A safety lock for a glass door must stand higher than the steel deck beneath it. This part fills the space.

Datum: the line through the lock's two screws; "outward" is toward the door.

- The deck has two M4 threads, 84 mm apart, in 2 mm sheet. Its edge is 14 mm outward.
- The lock's base is 100 mm long and reaches from 8 mm inward to 26 mm outward. It is 3 mm thick under the screw heads.
- A fixed bar starts 22 mm outward, and its top is 18 mm above the deck. The lock must pass over it with at least 1 mm to spare.
- A forced door pulls outward with up to 1,000 N, 9 mm above the lock's underside.
- The deck is wiped wet every day.
- Quantity: 240 a year.

The height comes first: 20 mm puts the lock 2 mm above the bar. With that height, a 25 mm screw passes 3 mm of lock and 20 mm of riser and fills the 2 mm thread in the deck.

I saw the block from 20 mm square bar in 6061-T6, 100 mm long like the lock. Two plain 4.5 mm holes, 84 mm apart, are drilled in a jig. The riser has no threads of its own, so the screws clamp lock, riser and deck as one stack. Anodising protects it from the wet deck.

The forced door tips the stack about the riser's outer edge, 10 mm from the screws. That gives 1,000 x 29 / 10 / 2 = 1,450 N a screw, or 165 MPa in an M4. A wider block would ease this, but only 4 mm more of it would bear, as the deck ends 14 mm outward. That would leave 1,000 x 29 / 14 / 2 = 1,036 N a screw.

The model, in OpenSCAD:

```openscad
// Lock riser.

$fn = 96;

CLEAR_4 = 4.5;
SIDES = [-1, 1];
GUARD_LENGTH = 100;
GUARD_SCREW = 42;
GUARD_RISER = 20;

eps = 0.01;

difference() {
    translate([-GUARD_RISER / 2, -GUARD_LENGTH / 2, 0])
        cube([GUARD_RISER, GUARD_LENGTH, GUARD_RISER]);

    for (s = SIDES)
        translate([0, s * GUARD_SCREW, -eps])
            cylinder(d = CLEAR_4, h = GUARD_RISER + 2 * eps);
}
```
